A desktop robot arm uses this rod in two places, once to drive its forearm and once to keep its claw level; each time it joins two plates that turn against it, through M2.5 screws exactly 80 mm apart. The screws turn freely in those plates, which run 0.2 mm from the rod's face, or in one place stand off it by a spacer, and must be held fast by the rod itself without nuts. It pushes and pulls with up to 20 N if the arm is stalled, a parallel link 8.6 mm wide in the same plane comes as near as 12 mm, centre to centre, and 100 rods a year are needed for dry classrooms.

A push of 20 N over 80 mm makes buckling the first question. A flat bar 7.6 mm wide and 3 mm thick has I = 7.6 × 3³ / 12 = 17 mm⁴, and in PLA (E = 3 GPa) buckles at π² × 3000 × 17 / 80² = 79 N. That is nearly four times the load. Tension is no issue: beside the hole (7.6 − 2.1) × 3 = 16.5 mm² carries 1.2 MPa.

The width also fits the neighbour. Half of each link is 3.8 + 4.3 = 8.1 mm, which leaves 3.9 mm at the nearest point.

Both holes are 2.1 mm pilots in which the screws form their own thread, with 2.75 mm of wall at each side. The ends are round about the holes, so they swing without corners.

It is filament-printed flat and solid, so that the load runs along the layers, and the holes are drilled to size. They are chamfered on the face where the screws enter; turned over, the same print serves both places.

CAD program (CadQuery, mm):

```python
"""Rod. Push rod of the elbow, and rear levelling rod."""

import cadquery as cq

T = 3  # thickness
EDGE = 0.3  # chamfer on the mouths of holes and slots
PILOT_D = 2.1  # an M2.5 screw forms its thread in it
LINK = 80
ROD_W = 7.6

rod = (
    cq.Workplane("XY")
    .pushPoints([(LINK / 2, 0)])
    .slot2D(LINK + ROD_W, ROD_W)
    .pushPoints([(0, 0), (LINK, 0)])
    .circle(PILOT_D / 2)
    .extrude(T)
)

# Pilot holes are chamfered only on the faces that screws enter
rod = rod.faces("<Z").edges("%CIRCLE").edges(cq.selectors.RadiusNthSelector(0)).chamfer(EDGE)

result = rod
```
